- Three of these hold a brake's counter plate off its magnet body and so set the air gap. The armature slides along them.
- Datum: the counter plate's inner face.
- Stack from there: friction disc 3 mm, armature 3.8 mm, air gap 0.2 mm, then the magnet's pole face.
- Magnet body: seats 5.6 mm across and 0.8 mm deep in the pole face, on a 59 mm circle.
- An M3 screw passes through each and clamps it.
- Armature guides: slots 5.7 mm wide.
- Side load: the armature passes on half of the 3.8 N m brake torque, 64 N if one spacer takes it all.
- The gap must be adjustable to the measured stack at assembly.
- Dry, hot, with friction dust.
- 60,000 a year.

The length follows from the stack: 3 + 3.8 + 0.2 + 0.8 = 7.8 mm. Thickness errors in the disc and armature, and errors in the depth of the magnet's seats, would go straight into the 0.2 mm gap. The spacers are therefore ground in steps of 0.02 mm, and a matching set is picked for each brake.

A plain tube can be turned, drilled and parted from bar in one set-up, so I use free-cutting steel. The outside is 5.5 mm. That leaves 0.1 mm in the magnet's seat and 0.2 mm in the armature's guides, enough to slide without adding much play. The 3.2 mm bore clears the screw and leaves a wall of 1.15 mm.

The outer edges have 0.2 mm chamfers, so the tube enters its seat and no burr there holds its end face off. The bore's edges have 0.1 mm chamfers, because one of them stands on the seat's floor round the M3 hole, where a burr of only 0.02 mm on a sharp edge would widen the gap by a whole grinding step. Both are cut after grinding, so that they take its burr away, and they leave the end faces 0.85 mm wide.

The model, in FreeCAD:

```python
"""Brake spacer."""

import FreeCAD as App
import Part
from FreeCAD import Vector

BRAKE_BODY_L = 16.5
BRAKE_BACK_Z = 110
POLE_Z = BRAKE_BACK_Z - BRAKE_BODY_L
AIR_GAP = 0.2
ARMATURE_T = 3.8
LINING_T = 3
ARMATURE_Z = POLE_Z - AIR_GAP - ARMATURE_T
LINING_Z = ARMATURE_Z - LINING_T
SPACER_D, SPACER_BORE, SPACER_EDGE = 5.5, 3.2, 0.2
SPACER_BORE_EDGE = 0.1  # cut after grinding, so that no burr stands on the seat's floor
SPACER_SEAT_DEEP = 0.8
SPACER_L = POLE_Z + SPACER_SEAT_DEEP - LINING_Z  # ground in steps of 0.02, and picked to give the gap


def tube(bore, outside, length):
    return Part.makeCylinder(outside / 2, length).cut(Part.makeCylinder(bore / 2, length))


def rims(shape, radius):
    return [e for e in shape.Edges if isinstance(e.Curve, Part.Circle) and abs(e.Curve.Radius - radius) < 1e-4]


spacer = tube(SPACER_BORE, SPACER_D, SPACER_L)
spacer = spacer.makeChamfer(SPACER_EDGE, rims(spacer, SPACER_D / 2))
spacer = spacer.makeChamfer(SPACER_BORE_EDGE, rims(spacer, SPACER_BORE / 2))

result = spacer
Part.show(result)
```
